Stacked rings and boards of ceramic fibre, 520 mm in diameter and 440 mm high, form the lining of a 1700 °C furnace and need a wall that keeps them in line. The wall stands on a flat steel floor inside a jacket of 566 mm bore; cooling air rises between the two and turns inward over the lining's top, carrying off some 1.4 kW. Live heater rods of 12 mm diameter cross it parallel to the x axis at y −60, 0 and 60 mm, on both sides, 111 mm above the floor, and 8 mm ceramic thermocouple sheaths enter radially at 0 and 180°, 240 mm up, and at 230 and 310°, 112 mm up. Make 20 a year.

Fibre rings carry their own weight but can shift sideways, so a thin tube round them is enough. I roll it from 2 mm stainless sheet, laser-cut with its holes, and weld the seam. Stainless steel stands the warmth behind the lining without a coating.

The bore is 521 mm, which leaves 0.5 mm all round for lowering the rings in. Outside, 525 mm leaves a 20.5 mm gap to the jacket for the air. The tube is 440 mm high and ends level with the lining. A higher rim would stand in the way of the air that turns in over the top, and a lower one would hold less of the uppermost board.

The six rod holes are 30 mm wide, much more than a 12 mm rod needs, because the rods are live and the sheet is earthed metal. More than 7 mm of air stays round each rod. The thermocouples' sheaths are insulating, so 12 mm holes do for them.

The part in build123d (millimetres):

```python
"""Casing shell."""

import math
from build123d import *

BAR = 40  # profile 40 x 40, slot 8
MID_RAIL_Z = 420
SHEET_T = 2
TRAY_T = 5
TRAY_Z = MID_RAIL_Z + BAR / 2 + TRAY_T
CHAMBER_H = 210
BOARD_T = 50
CASING_FLOOR_T = 3
SHELL_D = 525
JACKET_D = 570
SHELL_PROBE_HOLE = 12
SHELL_ROD_HOLE = 30
LINING_Z = TRAY_Z + CASING_FLOOR_T
RING_Z = LINING_Z + 2 * BOARD_T
PIER_H = 27
PIER_SUNK = 5
PIER_KEY = 2
HEARTH_T = 10
HEARTH_Z = RING_Z + PIER_H - PIER_SUNK - PIER_KEY + HEARTH_T
ROOF_Z = HEARTH_Z + CHAMBER_H
ROOF_TOP = ROOF_Z + 2 * BOARD_T
COURSE_H = 100  # each wall has two of these and a low one, inside at the foot and outside at the top, so that no joint runs through
JOINT_Z = ROOF_Z - COURSE_H
ROD_HEATER_PITCH = 60
ROD_HEATER_Z = RING_Z + 12
ROD_HEATER_YS = (-ROD_HEATER_PITCH, 0, ROD_HEATER_PITCH)
PROBE_L = 210
PROBES = [(0, JOINT_Z, 110), (180, JOINT_Z, 110), (230, ROD_HEATER_Z, 105), (310, ROD_HEATER_Z, 105)]  # angle, height, radius of the tip
X = Vector(1, 0, 0)
Z = Vector(0, 0, 1)
LOW = (Align.CENTER, Align.CENTER, Align.MIN)
CUT = Mode.SUBTRACT


def sin(degrees):
    return math.sin(math.radians(degrees))


def cos(degrees):
    return math.cos(math.radians(degrees))


def drill(points, d, depth, way=-Z):
    add([Solid.make_cylinder(d / 2, depth, Plane(origin=Vector(p), z_dir=way)) for p in points], mode=CUT)


def tube(d, bore, length):
    with BuildPart() as part:
        Cylinder(d / 2, length, align=LOW)
        Hole(bore / 2)
    return part.part


def radial(angle):
    return Vector(cos(angle), sin(angle), 0)


def wall_holes(foot, heater_d, probe_d):
    """Passages for the rod heaters and thermocouples through a wall that stands at the height `foot`."""
    if heater_d:
        drill([(JACKET_D / 2, y, ROD_HEATER_Z - foot) for y in ROD_HEATER_YS], heater_d, JACKET_D, -X)
    for angle, z, tip in PROBES:
        drill([radial(angle) * tip + Z * (z - foot)], probe_d, PROBE_L, radial(angle))


def rod_windows(d):
    """Wide, so that the live rods stay clear of the sheet."""
    for y in ROD_HEATER_YS:
        for side in (-1, 1):
            drill([Z * (ROD_HEATER_Z - LINING_Z)], SHELL_ROD_HOLE, d, Vector(side * math.sqrt(d ** 2 / 4 - y ** 2), y))


with BuildPart() as shell:
    add(tube(SHELL_D, SHELL_D - 2 * SHEET_T, ROOF_TOP - LINING_Z))
    wall_holes(LINING_Z, 0, SHELL_PROBE_HOLE)
    rod_windows(SHELL_D)

result = shell.part
```
